- Leads the release cord of a prosthetic elbow out through the housing's wall.
- Cord: 2 mm, braided, pulled with about 15 N many times a day.
- Inside, the cord arrives 57° off the hole's axis at rest, and 70° off at full pull. Outside, it hangs down or runs up to a harness.
- Hole: 4.6 mm in diameter, inward from a counterbore floor, 3.8 mm long on its upper side and 2.8 mm on its lower side. The counterbore is 5.8 mm in diameter, 1.7 mm deep toward the arm's middle and 0.4 mm on the outer side. The part should stand out by less than 1 mm.
- It must stay in when the cord is pulled outward, and be replaceable when worn.
- Sweat and rain; no grease on the cord.
- 1,500 a year.

A dry cord that bends sharply wears itself and whatever it rubs on. Acetal slides well without grease and moulds cleanly at this size.

The bore narrows to 2.4 mm, 1.2 mm below the head's seat, and flares both ways on radii of about 3 mm. There is no room in a 4.6 mm hole for a full bend: the flares turn the cord by about 39° inside and 51° outside, and the mouths' rims take the rest. Wear there is to be tested.

The shank is 4.69 mm, a 0.09 mm press fit. The cord turns in the bore, so a pull straight outward pushes the eyelet out with about 15 × (1 − cos 70°) = 10 N. Even if the plastic relaxes to some 5 MPa, with a friction of 0.2 the fit still holds the eyelet with about 5 × π × 4.6 × 2.8 × 0.2 = 40 N. The head stops it on the floor, and stands out by about 0.5 mm on the outer side only. One side of the head is cut to a flat, 2.45 mm from the middle, so that the gate's stub clears the counterbore. The two core pins meet at the narrowest place.

The part in CadQuery (millimetres):

```python
"""Cord eyelet."""

import math

import cadquery as cq

CORD_HOLE = 4.6
PLUG_HEAD = (5.6, 1.1)
PLUG_L = 3.2
EYELET_BORE = (2.4, -1.2)
EYELET_FLAT_X = 2.45  # a flat on its head keeps the gate's vestige off the counterbore


def cord_stopper(squeeze):
    """What fills a cord hole, squeeze a side larger than it."""
    head, high, shank = PLUG_HEAD[0] / 2, PLUG_HEAD[1], CORD_HOLE / 2 + squeeze
    return (
        cq.Workplane("XZ")
        .polyline([(0, high), (head - 0.3, high), (head, high - 0.3), (head, 0), (shank, 0), (shank, 0.4 - PLUG_L), (CORD_HOLE / 2 - 0.1, -PLUG_L), (0, -PLUG_L)])
        .close()
        .revolve(360, (0, 0, 0), (0, 1, 0))
    )


mouth, waist = CORD_HOLE / 2 - 0.4, (EYELET_BORE[0] / 2, EYELET_BORE[1])

# the upper arc stands upright at the waist, and the lower one runs on from it
flare, rise = mouth + 0.4 - waist[0], PLUG_HEAD[1] - waist[1]
radius = (flare**2 + rise**2) / (2 * flare)
half = math.atan2(flare, rise)
middle = (waist[0] + radius * (1 - math.cos(half)), waist[1] + radius * math.sin(half))

bore = (
    cq.Workplane("XZ")
    .moveTo(mouth + 0.4, PLUG_HEAD[1])
    .threePointArc(middle, waist)
    .tangentArcPoint((mouth, -PLUG_L), relative=False)
    .lineTo(0, -PLUG_L)
    .lineTo(0, PLUG_HEAD[1])
    .close()
    .revolve(360, (0, 0, 0), (0, 1, 0))
)
flat = (
    cq.Workplane("YZ", origin=(EYELET_FLAT_X, 0, 0))
    .rect(2 * PLUG_HEAD[0], 4 * PLUG_L)
    .extrude(PLUG_HEAD[0])
)
eyelet = cord_stopper(0.045).cut(bore).cut(flat)

result = eyelet
```
